A toothed belt of 5 mm pitch and 15 mm width turns a robot's tool shaft through this pulley, at 2.8:1 from a flanged 16-tooth pinion and with up to 10 N m. The pulley is bolted to the upper end face of the shaft's nut, which is 43.5 mm across and has six M4 threads on a 36 mm circle; the 20 mm shaft slides through it. Taking that face as zero, the belt's lower edge runs at −5 mm, another pulley turns at +11.5 mm, and the surrounding bore is 77 mm wide. At assembly the belt already lies round the pinion and is too tight to be lifted over a rim. Each of 1,200 robots a year has one.

The ratio asks for 45 teeth, 70.5 mm across the tips. Stock toothed bar in 6061 exists in this form, so the part is only bored, parted off and drilled. At 10 N m the belt pulls 10 / 0.0358 = 279 N.

It has no flanges, because it must drop into a belt that is already in place; the pinion's flanges guide the belt. The toothed length runs from −6 to +10.5 mm: 1 mm below the belt, 0.5 mm above it, and 1 mm short of the pulley overhead.

A bore of 43.5 mm, 6 mm deep, centres it on the nut, so a third of the belt's width runs beside the nut. The M4 heads are sunk 5.5 mm and leave 5 mm of metal under them. The 22.5 mm hole clears the shaft by 1.25 mm all round.

The model, in CadQuery:

```python
"""Roll pulley. Sits on the spline nut (origin: the face that bears on it)."""

import math
import cadquery as cq

CLEAR = {3: 3.4, 4: 4.5, 5: 5.5, 6: 6.6, 8: 9}

LEAD_IN = 0.5
# 5GT: a timing belt and its pulley groove
PITCH = 5
PITCH_LINE = 0.57
GROOVE_DEPTH = 1.93
ROOT_R = 1.44
TIP_R = 0.5
GROOVE_FLANK = 12
TEETH = 45
BELT_WIDTH = 15
BELT_Z = 23  # the belt's lower edge in the outer arm
BELT_PLAY = 0.5  # to each side, on its pulleys
# the rotary nuts of a 20 x 20 ball screw spline
NUT_END_D = 43.5
NUT_TOP = 28  # height in the arm
PULLEY_CIRCLE = 36
PULLEY_BORE = 22.5
ROLL_RECESS = 6
ROLL_PULLEY_H = BELT_Z + BELT_WIDTH + BELT_PLAY - NUT_TOP


def seat(d, mouth, floor):
    """A bore with a lead-in at its mouth."""
    way = math.copysign(1, floor - mouth)
    r = d / 2
    return (
        cq.Workplane("XZ")
        .polyline([(0, mouth - way), (r + LEAD_IN, mouth - way), (r + LEAD_IN, mouth), (r, mouth + way * LEAD_IN), (r, floor), (0, floor)])
        .close()
        .revolve(360, (0, 0), (0, 1))
    )


def tip_d(teeth):
    return teeth * PITCH / math.pi - 2 * PITCH_LINE


def toothed(teeth, z0, z1):
    """Stock pulley bar: grooves with a round root and rounded tips; the first tooth points along x."""
    tip = tip_d(teeth) / 2
    ux, uy = math.cos(math.radians(GROOVE_FLANK)), math.sin(math.radians(GROOVE_FLANK))
    root = tip - GROOVE_DEPTH
    foot_x, foot_y = root + (1 - uy) * ROOT_R, ux * ROOT_R
    # the flank runs from the foot out to the tip circle
    along = foot_x * ux + foot_y * uy
    run = math.sqrt(along**2 + tip**2 - foot_x**2 - foot_y**2) - along
    mouth_x, mouth_y = foot_x + run * ux, foot_y + run * uy

    def turned(x, y, k):
        a = 2 * math.pi * k / teeth
        return (x * math.cos(a) - y * math.sin(a), x * math.sin(a) + y * math.cos(a))

    section = cq.Workplane("XY", origin=(0, 0, z0)).moveTo(*turned(mouth_x, -mouth_y, 0.5))
    for tooth in range(teeth):
        k = tooth + 0.5
        section = (
            section.lineTo(*turned(foot_x, -foot_y, k))
            .threePointArc(turned(root, 0, k), turned(foot_x, foot_y, k))
            .lineTo(*turned(mouth_x, mouth_y, k))
            .threePointArc(turned(tip, 0, k + 0.5), turned(mouth_x, -mouth_y, k + 1))
        )
    return (
        section.close()
        .extrude(z1 - z0)
        .edges("|Z")
        .filter(lambda e: math.hypot(e.Center().x, e.Center().y) > tip - 0.01)
        .fillet(TIP_R)
    )


pulley = (
    toothed(TEETH, -ROLL_RECESS, ROLL_PULLEY_H)
    .cut(seat(NUT_END_D, -ROLL_RECESS, 0))
    .cut(seat(PULLEY_BORE, ROLL_PULLEY_H, 0))
    .faces(">Z")
    .workplane(origin=(0, 0, 0))
    .polarArray(PULLEY_CIRCLE / 2, 0, 360, 6)
    .cboreHole(CLEAR[4], 7.5, 5.5)
)

result = pulley
```
